- Frame of a small pushing robot; carries everything within a 100 x 100 mm gauge and 500 g in all. 500 a year.
- Datum: floor under mid-axle; x forward, y left, z up, mm.
- Two motor cans on the axle (x 0, z 16.5): 15 high, 12 fore and aft, from |y| 6.5 to 30.5; peak torque 0.38 N·m each.
- Wheels: 33 across, |y| 28.5 to 49.5.
- Battery 14.5 x 47 x 21.5, centred at (21.75, 0, 16.15), inserted from below; plugs 5.2 high ahead of it.
- Hatch under battery and plugs, 3 thick, flush with the belly: x 5 to 51, |y| up to 25, with a tongue 13 wide to x 60; M3 screws at (10, 0), (54.5, 0).
- Motor cover, 1.5 thick, on z 27: x -7.5 to 5.7, |y| up to 27.5; M3 screw at (0, 0).
- Three sensors, 34 x 20 x 16.5, on z 12; faces centred at (57.5, 0), (34.5, ±47.8).
- Floor sensors, 8 x 13, backs at z 4, centred at x 67, y ±36.5.
- Blade rising 24° from x 83, z 0; takes 14 N rearward, 5 N down.
- Circuit board posts at z 28.5: (54.5, ±37), (9.5, 17), (9.5, -20.3).
- Rough handling.

Motors, sensors and blade must keep their places through knocks, so I make one solid piece rather than a bolted frame. Steel would use up the 500 g, so it is 6061-T6, milled from bar.

Each can gets a tunnel of 12.3 x 15.6 mm. That leaves 0.3 mm behind and 0.6 mm below, taken up by screws that press the can against the front wall and the 3 mm roof. The front wall is 7.2 mm thick and takes the motor torque. A chamfer of 0.6 mm leads the can in.

The battery well is open below, with walls up to z 25 that back most of the pack's height. The sensors stand on an open deck, and the wall behind the blade is notched for the one that looks ahead. It leans back 17° and catches the blade under the 14 N push.

The battery well's corners have a radius of 3.2 mm, so a 6 mm cutter can go round them. The belly is 1 mm above the floor.

CAD program (build123d, mm):

```python
"""Body."""

from math import cos, radians, tan
from build123d import *

M2, M3, M4 = 2, 3, 4
TAP_DRILL = {M2: 1.6, M3: 2.5, M4: 3.3}
DRILL_POINT = 140
TYRE_D = 33
AXLE_Z = TYRE_D / 2
GEARHEAD_L = 10
CAN_D = 15
CAN_FLATS = 12
CAN_L = 24
GEARHEAD_Y = 40.5
CAN_BACK_Y = GEARHEAD_Y - GEARHEAD_L - CAN_L
BELLY_Z, DECK_Z, HOUSING_Z, TOP_Z = 1, 12, 27, 28.5
REAR_X, HOUSING_X, DECK_X, WALL_X, NOSE_X = -10, 13.2, 17.5, 51.7, 79.5
HOUSING_Y, BODY_Y = 27.5, 48
REAR_R, DECK_R, ARCH_R, POCKET_R = 1, 2, 4.2, 3.2
REAR_CHAMFER = 1
WALL_FOOT_X, WALL_LEAN = 63.5, 17
STEP_Y, STEP_Z = 41, 25.5  # the wall's lower ends
RELIEF_X, RELIEF_Y = 54.3, 41.5  # gap between the wall's end and the side sensor
NOTCH_Y = 18.2  # seat of the front sensor
CAN_PLAY = (0.3, 0.6)  # behind and under the can, which screws press against its tunnel's front wall and roof
TUNNEL_XS, TUNNEL_ZS, TUNNEL_R = (-CAN_FLATS / 2 - CAN_PLAY[0], CAN_FLATS / 2), (AXLE_Z - CAN_D / 2 - CAN_PLAY[1], AXLE_Z + CAN_D / 2), 3.1
SILL_Z = TUNNEL_ZS[0] + 1.4  # the can's rim stops on it
LEAD_IN = 0.6  # chamfer at the tunnel's mouth
RIB_Y, RIB_BORE_D = 3, 11.5  # rib between the motors, bored for their tags
DUCT_Y = 9.6  # wire ducts beside the rib
CLAMP_YS = (-23, -15, 15, 23)
JACK_Y = 19
WELL_X, WELL_Y = 30.3, 24.8  # battery well, open below
WELL_FRONT_X, WELL_TOP_Z, WELL_R = 32.8, 25, 2  # its front and end walls back the pack's flat faces to their top
BAY_X, BAY_Z = 50.5, 9.6  # room for the plugs and their slack leads, under the deck
BAY_HOLE, BAY_HOLE_D = (38.5, 20.5), 8  # straight way up for the supply lead
EYE_X, EYE_Y, EYE_Z = 67, 36.5, 4  # floor sensors' seats, in the front corners under the blade
EYE_POCKET, EYE_POCKET_R = (8.6, 16), 2.1
EYE_GROOVE_Z, EYE_WINDOW_X, EYE_WINDOW_L = 6.2, 0.7, 6.6  # groove for their wires; over the solder pads it opens to the blade's tape
EYE_WIRE_X, EYE_WIRE_D, EYE_RELIEF_D, EYE_RELIEF_Z = 54.6, 3.5, 7, 9.6  # the wires turn up through the front wall
BLIND_THREAD = {M2: (6, 7.5), M3: (7, 9)}  # tapped, drilled
EDGE_X, RAMP_ANGLE = 83, 24
TAPE_T = 0.2
COVER_SCREW = (0, 0)
SENSOR_L = 34
SENSOR_SUNK_HOLE = (-13.5, 3.5)
SENSOR_LEDGE_HOLE = (14.5, 3.3)
SIDE_SENSOR_X, SIDE_SENSOR_Y = DECK_X + SENSOR_L / 2, 47.8
FRONT_SENSOR_X = 57.5
EYE_HOLE_Y = 4.5
EYE_PAD_Y = -5
HATCH_XS, HATCH_Y, HATCH_T, HATCH_R, HATCH_GAP = (5, 51), 25, 3, 3.5, 0.3
TONGUE_X, TONGUE_Y, TONGUE_ROOT_R = 60, 6.5, 2
HATCH_SCREWS = [(10, 0), (54.5, 0)]
WELL_Z = BELLY_Z + HATCH_T
PACK_X = (HOUSING_X + WELL_X) / 2
BOARD_HOLE_XS = (4.5, 54.5)
BOARD_HOLE_Y = 37
MODULE_Y = 17
TERMINAL_YS = (-1, -14, -26.6)
REAR_SPACER = (9.5, MODULE_Y)  # under the module
BOARD_REST = (REAR_SPACER[0], sum(TERMINAL_YS[1:]) / 2)  # takes the screwdriver's push on the rear terminals
SPACERS = [(BOARD_HOLE_XS[1], -BOARD_HOLE_Y), (BOARD_HOLE_XS[1], BOARD_HOLE_Y), REAR_SPACER]
ON_BASE = (Align.CENTER, Align.CENTER, Align.MIN)
HANGING = (Align.CENTER, Align.CENTER, Align.MAX)
SIDES = (-1, 1)  # right, left


def xy(place, x, y):
    spot = (place * Pos(x, y)).position
    return round(spot.X, 3), round(spot.Y, 3)


def ramp_z(x):
    """Height of the body's ramp, which lies the tape's thickness under the blade."""
    return (EDGE_X - x) * tan(radians(RAMP_ANGLE)) - TAPE_T / cos(radians(RAMP_ANGLE))


def wall_x(z):
    return WALL_FOOT_X - (z - ramp_z(WALL_FOOT_X)) * tan(radians(WALL_LEAN))


SENSOR_PLACES = [  # right, left, front
    Location((SIDE_SENSOR_X, -SIDE_SENSOR_Y, DECK_Z)),
    Location((SIDE_SENSOR_X, SIDE_SENSOR_Y, DECK_Z), (0, 0, 180)),
    Location((FRONT_SENSOR_X, 0, DECK_Z), (0, 0, 90)),
]
SUNK_SCREWS = [xy(place, *SENSOR_SUNK_HOLE) for place in SENSOR_PLACES]
LEDGE_SCREWS = [xy(place, *SENSOR_LEDGE_HOLE) for place in SENSOR_PLACES]
EYE_PLACES = [Location((EYE_X, side * EYE_Y, EYE_Z), (0, 0, 90 - 90 * side)) for side in SIDES]
EYE_SCREWS = [xy(place, 0, EYE_HOLE_Y) for place in EYE_PLACES]
EYE_PADS = [xy(place, 0, EYE_PAD_Y) for place in EYE_PLACES]
EYE_WIRES = [(EYE_WIRE_X, y) for _, y in EYE_PADS]
JACK_SCREWS = [(0, side * JACK_Y) for side in SIDES]
BODY_HALF = [(REAR_X, -HOUSING_Y, REAR_R), (DECK_X, -HOUSING_Y, ARCH_R), (DECK_X, -BODY_Y, DECK_R), (NOSE_X, -BODY_Y, 0)]
DUCT = [(PACK_X, DUCT_Y, POCKET_R), (TUNNEL_XS[0], DUCT_Y, POCKET_R), (TUNNEL_XS[0], RIB_Y, POCKET_R), (PACK_X, RIB_Y, POCKET_R)]  # the left one; it runs out into the battery well
WELL_WALL_HALF = [(HOUSING_X, -HOUSING_Y, 0), (WELL_FRONT_X, -HOUSING_Y, WELL_R)]
BAY_HALF = [(HOUSING_X, -WELL_Y, POCKET_R), (BAY_X, -WELL_Y, POCKET_R)]
TUNNEL = (TUNNEL_XS[1] - TUNNEL_XS[0], TUNNEL_ZS[1] - TUNNEL_ZS[0], TUNNEL_R)  # seen along the axle
TUNNEL_AT = (sum(TUNNEL_XS) / 2, sum(TUNNEL_ZS) / 2)


def hatch_half(gap=0):
    """The hatch's outline, or with a gap its seat's."""
    rear, front, y, tongue, r = HATCH_XS[0] - gap, HATCH_XS[1] + gap, HATCH_Y + gap, TONGUE_Y + gap, HATCH_R + gap
    return [(rear, -y, r), (front, -y, r), (front, -tongue, TONGUE_ROOT_R - gap), (TONGUE_X + gap, -tongue, r)]


def both_halves(half):
    return half + [(x, -y, r) for x, y, r in half[::-1]]


def outline(corners):
    """A polygon with a radius at each corner."""
    with BuildSketch(mode=Mode.PRIVATE) as sketch:
        Polygon(*[(x, y) for x, y, _ in corners], align=None)
        for x, y, r in corners:
            if r:
                fillet(sketch.vertices().sort_by_distance((x, y, 0))[0], r)
    return sketch.sketch


def drill_hole(d, depth):
    """A drilled hole with its point, from z = 0 downward."""
    with BuildPart(mode=Mode.PRIVATE) as hole:
        with BuildSketch(Plane.XZ):
            Polygon((0, 0), (0, -depth - d / 2 / tan(radians(DRILL_POINT / 2))), (d / 2, -depth), (d / 2, 0), align=None)
        revolve(axis=Axis.Z)
    return hole.part


with BuildPart() as body:
    extrude(Pos(0, 0, BELLY_Z) * outline(both_halves(BODY_HALF)), TOP_Z - BELLY_Z)
    # Side view: motor housing, sensor deck, front wall and ramp
    with BuildSketch(Plane.XZ):
        Polygon(
            (REAR_X, BELLY_Z), (NOSE_X, BELLY_Z), (NOSE_X, ramp_z(NOSE_X)), (WALL_FOOT_X, ramp_z(WALL_FOOT_X)), (wall_x(TOP_Z), TOP_Z), (WALL_X, TOP_Z),
            (WALL_X, DECK_Z), (HOUSING_X, DECK_Z), (HOUSING_X, TOP_Z), (TUNNEL_XS[1], TOP_Z), (TUNNEL_XS[1], HOUSING_Z),
            (REAR_X + REAR_CHAMFER, HOUSING_Z), (REAR_X, HOUSING_Z - REAR_CHAMFER), align=None)
    extrude(amount=BODY_Y + 1, both=True, mode=Mode.INTERSECT)
    # Front wall: sensor seat, reliefs and lower ends
    with BuildSketch(Plane.XY.offset(DECK_Z)):
        with Locations((WALL_X, 0)):
            Rectangle(2 * (WALL_FOOT_X - WALL_X), 2 * NOTCH_Y)
        with Locations(*[(RELIEF_X - POCKET_R, side * BODY_Y) for side in SIDES]):
            SlotOverall(2 * (BODY_Y - RELIEF_Y), 2 * POCKET_R, rotation=90)
    extrude(amount=TOP_Z, mode=Mode.SUBTRACT)
    with Locations(*[(WALL_X, side * BODY_Y, STEP_Z) for side in SIDES]):
        Box(2 * (WALL_FOOT_X - WALL_X), 2 * (BODY_Y - STEP_Y), TOP_Z, align=ON_BASE, mode=Mode.SUBTRACT)
    # Walls of the battery well
    extrude(Pos(0, 0, DECK_Z) * outline(both_halves(WELL_WALL_HALF)), WELL_TOP_Z - DECK_Z)
    # Motor tunnels, each with its wire duct
    left = Pos(0, 0, SILL_Z) * outline(DUCT)
    for floor in (left, left.mirror(Plane.XZ)):
        extrude(floor, TOP_Z, dir=(0, 0, 1), mode=Mode.SUBTRACT)
    for side in SIDES:
        with BuildSketch(Plane.XZ.offset(-side * CAN_BACK_Y)):
            with Locations(TUNNEL_AT):
                RectangleRounded(*TUNNEL)
        extrude(amount=-side * BODY_Y, mode=Mode.SUBTRACT)
    ends = body.faces().filter_by(Plane.XZ).filter_by(lambda face: abs(abs(face.center().Y) - HOUSING_Y) < 0.01)
    chamfer([edge for face in ends for mouth in face.inner_wires() for edge in mouth.edges()], LEAD_IN)
    with Locations((0, 0, AXLE_Z)):
        Cylinder(RIB_BORE_D / 2, 2 * DUCT_Y, rotation=(90, 0, 0), mode=Mode.SUBTRACT)
    # Hatch's seat, battery well and plug bay
    extrude(outline(both_halves(hatch_half(HATCH_GAP))), WELL_Z, mode=Mode.SUBTRACT)
    with BuildSketch():
        with Locations((PACK_X, 0)):
            RectangleRounded(WELL_X - HOUSING_X, 2 * WELL_Y, POCKET_R)
    extrude(amount=TOP_Z, mode=Mode.SUBTRACT)
    extrude(outline(both_halves(BAY_HALF)), BAY_Z, mode=Mode.SUBTRACT)
    with Locations((*BAY_HOLE, DECK_Z)):
        Cylinder(BAY_HOLE_D / 2, DECK_Z, align=HANGING, mode=Mode.SUBTRACT)
    # Floor sensors' pockets and wire ways
    with BuildSketch(Plane.XY.offset(EYE_Z)):
        with Locations(*[(EYE_X, side * EYE_Y) for side in SIDES]):
            RectangleRounded(*EYE_POCKET, EYE_POCKET_R)
    extrude(amount=-EYE_Z, mode=Mode.SUBTRACT)
    with BuildSketch():
        with Locations(*[((EYE_WIRE_X + x) / 2, y) for x, y in EYE_PADS]):
            SlotCenterToCenter(EYE_X - EYE_WIRE_X, 2 * EYE_POCKET_R)
    extrude(amount=EYE_GROOVE_Z, mode=Mode.SUBTRACT)
    with BuildSketch():
        with Locations(*[(x + EYE_WINDOW_X, y) for x, y in EYE_PADS]):
            SlotOverall(EYE_WINDOW_L, 2 * EYE_POCKET_R)
    extrude(amount=DECK_Z, mode=Mode.SUBTRACT)
    with Locations(*EYE_WIRES):
        Cylinder(EYE_RELIEF_D / 2, EYE_RELIEF_Z, align=ON_BASE, mode=Mode.SUBTRACT)
        Cylinder(EYE_WIRE_D / 2, TOP_Z, align=ON_BASE, mode=Mode.SUBTRACT)
    # Tapped holes
    blind = {
        M3: [*(Location((x, y, TOP_Z)) for x, y in SPACERS), Location((*HATCH_SCREWS[0], WELL_Z), (180, 0, 0))],
        M2: [Location((*BOARD_REST, TOP_Z))],
    }
    for size, seats in blind.items():
        tapped, drilled = BLIND_THREAD[size]
        pilot = drill_hole(TAP_DRILL[size], drilled)
        with Locations(*seats):
            add(pilot, mode=Mode.SUBTRACT)
            Cylinder(size / 2, tapped, align=HANGING, mode=Mode.SUBTRACT)
    with Locations(*[(x, y, DECK_Z) for x, y in SUNK_SCREWS + LEDGE_SCREWS + HATCH_SCREWS[1:]]):
        Cylinder(M3 / 2, DECK_Z, align=HANGING, mode=Mode.SUBTRACT)
    with Locations(*EYE_SCREWS):
        Cylinder(M2 / 2, DECK_Z, align=ON_BASE, mode=Mode.SUBTRACT)
    with Locations(*JACK_SCREWS):
        Cylinder(M3 / 2, AXLE_Z, align=ON_BASE, mode=Mode.SUBTRACT)
    with Locations((*COVER_SCREW, HOUSING_Z)):
        Cylinder(M3 / 2, HOUSING_Z - AXLE_Z, align=HANGING, mode=Mode.SUBTRACT)
    with Locations(*[Location((REAR_X, y, AXLE_Z), (0, 90, 0)) for y in CLAMP_YS]):
        Cylinder(M3 / 2, -REAR_X, align=ON_BASE, mode=Mode.SUBTRACT)

result = body.part
```
